Background: a motor-driven gear sector raises a toy robot's two plastic legs. One piece must key the sector to both legs, and goes in last, from the left.

Datum: outer face of the left leg; distances inward, in mm.

- Hexagon holes, 3.45 across flats, in line: left leg 0 to 3 and 10.8 to 13.8; sector 22.4 to 29.4; right leg 38 to 41 and 48.8 to 51.8.
- The left leg's hole has a conical mouth, 4.6 wide at the face.
- Outside the left leg stands a fixed cheek, from 0.8 to 3.9 beyond the datum, with a 5.9 hole on the axis. Nothing may stick out of it.
- On the right a fixed cheek begins at 52.5, with a 2.5 hole for a punch.
- Torque from the sector: up to 0.4 N m.
- It must stay in through play, yet come out for repair.
- Yearly need: 200,000.

The torque asks for steel. Even if one leg took all 0.4 N m, shear on a 3.5 mm circle would be 16 x 400 / (π x 3.5³) = 48 N/mm², which is low for C10C. The hexagon is 3.5 mm across flats, a 0.05 mm press in every hole, so it stays in and takes up play between sector and legs.

It has to find five holes in line, some of them out of sight. A tapered point, 1.5 mm long and 2.4 mm across at its tip, enters a hole that is about 0.5 mm off and draws it true.

A 5.6 mm head stops on the left leg, outside the 4.6 mm mouth, and passes the cheek's 5.9 mm hole. At 2.6 mm thick it stays sunk in the cheek.

The pin is 52.2 mm long under the head. It ends just past the right leg, where a punch can reach it. Cold heading forms head, hexagon and point from wire without cutting, and nickel plating keeps it from rusting.

The part in CadQuery (millimetres):

```python
"""Lift axle."""

from math import sqrt
import cadquery as cq

LEAD_IN = 0.3
HEX_AF = 3.5
HEX_L = 52.2
AXLE_HEAD = (5.6, 2.6)
AXLE_POINT = (2.4, 1.5)

HEX_R = HEX_AF / sqrt(3) + 0.01  # over the corners
LIFT_AXLE_PROFILE = [
    (0, -HEX_L),
    (AXLE_POINT[0] / 2, -HEX_L),
    (HEX_R, AXLE_POINT[1] - HEX_L),
    (HEX_R, 0),
    (AXLE_HEAD[0] / 2, 0),
    (AXLE_HEAD[0] / 2, AXLE_HEAD[1] - LEAD_IN),
    (AXLE_HEAD[0] / 2 - LEAD_IN, AXLE_HEAD[1]),
    (0, AXLE_HEAD[1]),
]


def make_lift_axle():
    """A hexagon pin from under its head, toward -z. The point finds the hexagons of legs and sector, and the head stops on the left leg."""
    axle = cq.Workplane("XZ").polyline(LIFT_AXLE_PROFILE).close().revolve(360, (0, 0), (0, 1))
    around_hexagon = (
        cq.Workplane("XY")
        .circle(AXLE_HEAD[0] / 2)
        .polygon(6, 2 * HEX_AF / sqrt(3))
        .extrude(-HEX_L)
    )
    return axle.cut(around_hexagon)


result = make_lift_axle()
```
